The lower end of a hand-cranked worm shaft needs a bearing that keeps it off a soft zinc housing. From the flat floor of the housing's 13 mm bore, a 7 mm seat, vented at its end, goes 3.7 mm deeper. The hardened shaft has a flat shoulder, 7.5 mm across, which must run 1 mm above the floor, and below it a 4.94 mm tip, 4 mm long. Besides guiding the tip, the bearing takes thrust of 600 N while turning and 1,850 N when the window jams. It is greased once, may get wet, must not come loose while the shaft is fitted, and is made 50,000 times a year.

This is a flanged bush, turned and reamed from phosphor bronze, which runs well on hardened steel and stands damp.

The flange is what saves the housing. The bare shoulder would overlap the 7 mm seat by only 5.7 mm² and press on the zinc with 325 MPa in a jam. A 9.5 mm flange spreads the same thrust over 32 mm², or 57 MPa. It is 1 mm thick, which puts the shoulder at its height.

The shank is 3 mm long and 7.04 mm across, so it presses 0.04 mm tight into the seat. It ends 0.7 mm above the seat's bottom, which lets the flange land first. A 0.3 mm chamfer leads it in.

The 5 mm bore runs right through, as long as the tip and with 0.06 mm of play before the bush is pressed in. The tight seat then closes the bore by roughly 0.025 mm, which leaves the tip about 0.035 mm, still enough to turn freely. Its countersunk mouth guides the tip in.

CAD program (CadQuery, mm):

```python
"""Step bearing. A flanged bush; z = 0 under the flange."""

import cadquery as cq

TIP_D = 5
STEP_D, STEP_L, STEP_TIGHT, FLANGE_D, FLANGE_T, STEP_CHAMFER = 7, 3, 0.04, 9.5, 1, 0.3

step = (
    cq.Workplane("XY")
    .circle((STEP_D + STEP_TIGHT) / 2)
    .extrude(-STEP_L)
    .faces("<Z")
    .edges()
    .chamfer(STEP_CHAMFER)
    .faces(">Z")
    .workplane()
    .circle(FLANGE_D / 2)
    .extrude(FLANGE_T)
    .faces(">Z")
    .workplane()
    .cskHole(TIP_D, TIP_D + 2 * STEP_CHAMFER, 90)
)

result = step
```
